Front wall of a blade server, 420 mm wide, 50 mm high. Millimetres: x from the middle, z above the shelf, y behind the front.

- Drive bays 78 x 17 at x −166.5, −83.7, 7.9, 90.7; battery mouth 60.5 x 17 at 165.25; all at z 32.9.
- Battery cover's latch at x 177: a cam 6 wide that grips 2 mm of the wall's back above and below the mouth.
- M3 threads behind it, for countersunk screws with small heads of 4.6, at (±93.5, 10), (121.5, 10), (−201.6, 17), (−48.6, 17), (−27.2, 17), (201.8, 34); in side walls 418 apart, at y 9 and 18, z 16.
- Lever thumbscrews, M3, at (±103.5, 7.5).
- Console shell 24 x 6 at (159.5, 13.4), jackscrews ±15.5.
- Lamps and buttons, 2.9 thick, at x 129, 135.5, 185, 193, z 12.
- Label film 13.5 x 0.5 at (−124, 21.4), held by friction.
- Earthing strip on top: 29 tab pairs, 6.8 apart across the strip, pitch 14.29, about y 11.4.
- Cover latch behind the strip, in a notch 20 wide; a lip turned down 45° at each side leaves 9.3 between their tips.
- Air 50 l/s; inlets under 5.
- 4,000 yearly.

Nearly everything here is an opening, so the part is one 1 mm galvanised sheet, turret punched and then folded. A cluster tool punches the vents.

The top folds back 23 mm over a 45° chamfer and carries the strip's slots. The ends fold back 23 mm as ears that lap the side walls. Countersinks 0.7 mm deep keep the screw heads flush.

The bays fill the upper half, which leaves four rows below for air. Holes of 3.9 mm on a 5 x 4.25 mm staggered grid are 56% open and leave webs of about 1 mm. Clear of the other openings there are 251, four of them beside the battery mouth, or 30 cm² in all. At 50 l/s that means 17 m/s, so the pressure loss must be tested.

The label's slot is curved. Its 1.2 mm width and 1 mm rise force the 0.5 mm film to bow by 0.3 mm, which gives the friction. The lever screws run into press-in nuts, since 1 mm of sheet holds only two turns of thread.

The part in FreeCAD (millimetres):

```python
"""Faceplate."""

import math

import FreeCAD as App
import Part
from FreeCAD import Vector

T, BEND_R = 1, 1
M3_CLEAR = 3.2
CLINCH_M3 = 4.2
SINK_D = 4.6
SINK_DEPTH = 0.7
WIDTH = 420
HEIGHT = 50
TRAY_Z = 3
WALL_X = WIDTH / 2 - T
RAIL_DEPTH, RAIL_CHAMFER = 23, 3.2
SIDE_SCREWS_Y, SIDE_SCREW_Z = (9, 18), 16
TRAY_TABS_X = (-93.5, 93.5, 121.5)
TRAY_TAB_Z = 10
VENT_D, VENT_PITCH, VENT_ROW, VENT_Z, VENT_COUNT, LAMP_HOLE = 3.9, 5, 4.25, 8.5, (82, 4), 3.3
SIDE_VENTS = [(x, VENT_Z + row * VENT_ROW) for x, row in ((202.5, 4), (205, 5), (205, 7), (202.5, 8))]
LATCH_NOTCH_W, LATCH_ROOT, LATCH_LIP = 20, 8.5, 3.5
RAIL_SLOTS, RAIL_SLOT_PITCH, RAIL_SLOT = 29, 14.29, (5.6, 2)
STRIP_Y = 11.4
STRIP_SPAN = 6.4
THUMB_X = 103.5
THUMB_Z = 7.5
BOARD_T = 2.4
BOARD_Z = 7
TOP = BOARD_Z + BOARD_T
BAY_W = 78
BAY_H = 17
BAY_PITCH = 82.8
CAGES_X, POST_H = (-125.1, 49.3), 14
CAGE_Z = TOP + POST_H
BAY_Z = CAGE_Z + T
BAY_OFFSETS = (-BAY_PITCH / 2, BAY_PITCH / 2)
BAYS_X = [x + dx for x in CAGES_X for dx in BAY_OFFSETS]
CAGE_TAB_X, CAGE_TAB_Z, WALL_TAB = 76.5, 17, (152.5, 34)
LABEL_X = -124
LABEL_W = 13.5
LABEL_T = 0.5
LABEL_BRIDGE = (24, 5, 3)
LABEL_Z, LABEL_SLOT, LABEL_BOW = BAY_Z - LABEL_BRIDGE[2], 1.2, 0.3
COVER_X = 135
COVER_W = 60.5
COVER_LATCH_X = 177
COVER_Z = BAY_Z + BAY_H / 2
CONSOLE_X, CONSOLE_Z, CONSOLE_SHELL, CONSOLE_JACK = 159.5, TOP + 4, (24, 6), 15.5
LAMPS_X, BUTTONS_X, LAMP_Z = (129, 135.5), (185, 193), TOP + 2.6
FACE_SCREWS = [(CAGES_X[0] - CAGE_TAB_X, CAGE_TAB_Z), (CAGES_X[0] + CAGE_TAB_X, CAGE_TAB_Z), (CAGES_X[1] - CAGE_TAB_X, CAGE_TAB_Z),
               *[(x, TRAY_TAB_Z) for x in TRAY_TABS_X], (CAGES_X[1] + WALL_TAB[0], WALL_TAB[1])]
FACE_NUTS = [(-THUMB_X, THUMB_Z), (THUMB_X, THUMB_Z)]


def prism(points, direction):
    """Extrude the closed outline through the points."""
    return Part.Face(Part.makePolygon(points + points[:1])).extrude(direction)


def fillet_at(body, radius, *points):
    """Round the edges whose middles lie at the points."""
    edges = [min(body.Edges, key=lambda e: e.CenterOfMass.distanceToPoint(Vector(*p))) for p in points]
    return body.makeFillet(radius, edges)


def front_hole(x, z, diameter):
    """A round hole through the front wall."""
    return Part.makeCylinder(diameter / 2, T, Vector(x, 0, z), Vector(0, 1, 0))


def screw_hole(point, direction):
    """A countersunk M3 hole through the sheet."""
    sink = Part.makeCone(SINK_D / 2, M3_CLEAR / 2, SINK_DEPTH, point, direction)
    return Part.makeCylinder(M3_CLEAR / 2, T, point, direction).fuse(sink)


def vent_holes():
    """The staggered vent field, less the holes that would come near another opening or the battery cover's latch, and four more beside the battery mouth."""
    keep_clear = [(x, z, 3.8, 3.8) for x, z in FACE_SCREWS + FACE_NUTS] + [(x, LAMP_Z, 2.5, 2.5) for x in LAMPS_X + BUTTONS_X]
    keep_clear += [(CONSOLE_X, CONSOLE_Z, CONSOLE_JACK + 3.2, 4), (LABEL_X, LABEL_Z, LABEL_W / 2 + 1.3, 1.5), (COVER_LATCH_X, LABEL_Z, 4, 0)]
    columns, rows = VENT_COUNT
    grid = [((i - (columns - 1 - j % 2) / 2) * VENT_PITCH, VENT_Z + j * VENT_ROW) for j in range(rows) for i in range(columns - j % 2)]
    return [(x, z) for x, z in grid if all(abs(x - a) > w + VENT_D / 2 or abs(z - b) > h + VENT_D / 2 for a, b, w, h in keep_clear)] + SIDE_VENTS


rail, flat, ear_top = HEIGHT - T / 2, WIDTH / 2 - T - BEND_R, HEIGHT - 5.5
miter = T / 2 * math.tan(math.radians(22.5))  # shift of a sheet's corners at a 45 degree bend

# front wall with the chamfered rail along its top
low, back = rail - RAIL_CHAMFER, T / 2 + RAIL_CHAMFER
front = prism([Vector(-flat, y, z) for y, z in (
    (0, TRAY_Z), (0, low + miter), (back - miter, HEIGHT), (RAIL_DEPTH, HEIGHT),
    (RAIL_DEPTH, HEIGHT - T), (back + miter, HEIGHT - T), (T, low - miter), (T, TRAY_Z),
)], Vector(2 * flat, 0, 0))
front = fillet_at(front, BEND_R + T, (0, 0, low + miter), (0, back - miter, HEIGHT))
front = fillet_at(front, BEND_R, (0, T, low - miter), (0, back + miter, HEIGHT - T))

# ears bent back at both ends
ear_middle = (TRAY_Z + ear_top) / 2
inside = Part.makeBox(2 * WALL_X, RAIL_DEPTH, ear_top - TRAY_Z, Vector(-WALL_X, T, TRAY_Z))
inside = fillet_at(inside, BEND_R, (-WALL_X, T, ear_middle), (WALL_X, T, ear_middle))
ears = Part.makeBox(WIDTH, RAIL_DEPTH, ear_top - TRAY_Z, Vector(-WIDTH / 2, 0, TRAY_Z))
ears = fillet_at(ears, BEND_R + T, (-WIDTH / 2, 0, ear_middle), (WIDTH / 2, 0, ear_middle))
plate = front.fuse(ears.cut(inside))
for x in (WALL_X, -WIDTH / 2):
    outline = [(4, ear_top), (RAIL_DEPTH, ear_top), (RAIL_DEPTH, HEIGHT), (6, HEIGHT), (4, HEIGHT - 2)]
    plate = plate.fuse(prism([Vector(x, y, z) for y, z in outline], Vector(T, 0, 0)))
plate = plate.removeSplitter()

# openings in the front wall
openings = [Part.makeBox(BAY_W, T, BAY_H, Vector(x - BAY_W / 2, 0, BAY_Z)) for x in BAYS_X]
openings.append(Part.makeBox(COVER_W, T, BAY_H, Vector(COVER_X, 0, COVER_Z - BAY_H / 2)))  # mouth of the battery bay
openings += [front_hole(x, z, CLINCH_M3) for x, z in FACE_NUTS + [(CONSOLE_X + s * CONSOLE_JACK, CONSOLE_Z) for s in (-1, 1)]]
openings += [front_hole(x, z, VENT_D) for x, z in vent_holes()]
openings += [front_hole(x, LAMP_Z, LAMP_HOLE) for x in LAMPS_X + BUTTONS_X]

# a curved slot bows the label tab across its width, so that it slides at about 1 N
ends, middle = LABEL_SLOT / 2, LABEL_T - LABEL_BOW - LABEL_SLOT / 2
rise = ends - middle
bow_r = ((LABEL_W / 2) ** 2 + rise ** 2) / (2 * rise)
center = Vector(LABEL_X, 0, LABEL_Z + middle + bow_r)
right = Vector(LABEL_W / 2, 0, rise - bow_r) / bow_r  # from the centre of the bow to the slot's ends
left = Vector(-right.x, 0, right.z)
down = Vector(0, 0, -1)
outer_r, inner_r = bow_r + LABEL_SLOT / 2, bow_r - LABEL_SLOT / 2
right_tip = center + right * bow_r + Vector(-right.z, 0, right.x) * (LABEL_SLOT / 2)
left_tip = center + left * bow_r + Vector(right.z, 0, right.x) * (LABEL_SLOT / 2)
label_slot = Part.Face(Part.Wire([
    Part.Arc(center + left * outer_r, center + down * outer_r, center + right * outer_r).toShape(),
    Part.Arc(center + right * outer_r, right_tip, center + right * inner_r).toShape(),
    Part.Arc(center + right * inner_r, center + down * inner_r, center + left * inner_r).toShape(),
    Part.Arc(center + left * inner_r, left_tip, center + left * outer_r).toShape(),
])).extrude(Vector(0, T, 0))

console_w, console_h = CONSOLE_SHELL[0] + 0.6, CONSOLE_SHELL[1] + 0.6
console = Part.makeBox(console_w, T, console_h, Vector(CONSOLE_X - console_w / 2, 0, CONSOLE_Z - console_h / 2))
console = fillet_at(console, 1.5, *[
    (CONSOLE_X + i * console_w / 2, T / 2, CONSOLE_Z + j * console_h / 2) for i in (-1, 1) for j in (-1, 1)
])
plate = plate.cut(openings).cut(label_slot).cut(console)

# openings in the rail
notch_y = STRIP_Y + STRIP_SPAN / 2
slots = [
    Part.makeBox(RAIL_SLOT[0], RAIL_SLOT[1], T, Vector(
        (i - (RAIL_SLOTS - 1) / 2) * RAIL_SLOT_PITCH - RAIL_SLOT[0] / 2,
        STRIP_Y + s * (STRIP_SPAN + RAIL_SLOT[1]) / 2 - RAIL_SLOT[1] / 2,
        HEIGHT - T,
    ))
    for i in range(RAIL_SLOTS) for s in (-1, 1)
]
# notch for the cover's latch, with a lip turned down at each side
notch = Part.makeBox(LATCH_NOTCH_W, RAIL_DEPTH, T, Vector(-LATCH_NOTCH_W / 2, notch_y, HEIGHT - T))
plate = plate.cut(slots).cut(notch)

lip_y = notch_y + 1.5
lip_middle = (lip_y + RAIL_DEPTH) / 2
tip_x, tip_z, skew = LATCH_ROOT - LATCH_LIP, rail - LATCH_LIP, T / 2 * math.sqrt(0.5)
lip = prism([Vector(x, lip_y, z) for x, z in (
    (LATCH_NOTCH_W / 2, HEIGHT), (LATCH_ROOT - miter, HEIGHT), (tip_x - skew, tip_z + skew),
    (tip_x + skew, tip_z - skew), (LATCH_ROOT + miter, HEIGHT - T), (LATCH_NOTCH_W / 2, HEIGHT - T),
)], Vector(0, RAIL_DEPTH - lip_y, 0))
lip = fillet_at(lip, BEND_R + T, (LATCH_ROOT - miter, lip_middle, HEIGHT))
lip = fillet_at(lip, BEND_R, (LATCH_ROOT + miter, lip_middle, HEIGHT - T))
plate = plate.fuse(lip).fuse(lip.mirror(Vector(0, 0, 0), Vector(1, 0, 0)))

# countersunk screws in the front and in both ears
screws = [screw_hole(Vector(x, 0, z), Vector(0, 1, 0)) for x, z in FACE_SCREWS]
for y in SIDE_SCREWS_Y:
    screws.append(screw_hole(Vector(WIDTH / 2, y, SIDE_SCREW_Z), Vector(-1, 0, 0)))
    screws.append(screw_hole(Vector(-WIDTH / 2, y, SIDE_SCREW_Z), Vector(1, 0, 0)))
plate = plate.cut(screws).removeSplitter()

result = plate
Part.show(result)
```
